Each jaw of a bag gripper is shut by a toggle, and this block carries the toggle's fixed pivot. It hangs under a 20 mm aluminium plate. A rocker 15 mm thick, with an eye 15 mm in radius, swings through about 93° on a 16 mm pin that is 70 mm long between head and clip. The pin's axis is 24 mm below the plate. The bag loads the pivot with 1.8 kN and the air cylinder adds up to 1.9 kN. The cylinder's clevis, 32 mm wide and centred on the rocker, passes 43 mm below the plate. Two are needed per gripper, 600 a year.

I cut it from 70 × 50 × 40 mm aluminium. The 70 mm length matches the pin, and the 40 mm height stays above the passing clevis.

A slot 16 mm wide and 36 mm deep, open downward, takes the rocker with 0.5 mm each side. It leaves a 4 mm floor against the plate, 5 mm clear of the rocker's eye. The two cheeks are 27 mm thick, so even if both loads add up the pin presses with 3,700 / (2 × 27 × 16) = 4.3 MPa.

Four M6 screws go right through from below, 54 × 34 mm apart. Along the pin, that puts their heads outside the clevis's 32 mm. Across it, 5.7 mm of metal remains between screw hole and pin hole. Bar is sawn to length, slotted, then drilled, with the 16 mm hole reamed in line through both cheeks.

The model, in OpenSCAD:

```openscad
// Rocker block, drawn upside down: z = 0 is the face against the plate, and Z points down from it in use. X runs along the pin.

$fn = 96;

SIDES = [1, -1];

function corners(width, height) = [for (i = SIDES, j = SIDES) [i * width / 2, j * height / 2]];

CLEAR = 6.6;  // M6
ROCKER_DROP = 24;
ROCKER_BLOCK = [70, 50, 40];
ROCKER_SLOT = 36;
ROCKER_SCREWS = corners(54, 34);
CLEVIS_PIN = 16;
ROD_FORK = 16;
eps = 0.01;

module block() {
    difference() {
        translate([-ROCKER_BLOCK[0] / 2, -ROCKER_BLOCK[1] / 2, 0])
            cube(ROCKER_BLOCK);
        translate([-ROD_FORK / 2, -ROCKER_BLOCK[1] / 2 - eps, ROCKER_BLOCK[2] - ROCKER_SLOT])
            cube([ROD_FORK, ROCKER_BLOCK[1] + 2 * eps, ROCKER_SLOT + eps]);
    }
}

module rocker_block_holes() {
    translate([0, 0, ROCKER_DROP])
        rotate([0, 90, 0])
            cylinder(d = CLEVIS_PIN, h = ROCKER_BLOCK[0] + 2, center = true);
    for (at = ROCKER_SCREWS)
        translate([at[0], at[1], -1])
            cylinder(d = CLEAR, h = ROCKER_BLOCK[2] + 2);
}

difference() {
    block();
    rocker_block_holes();
}
```
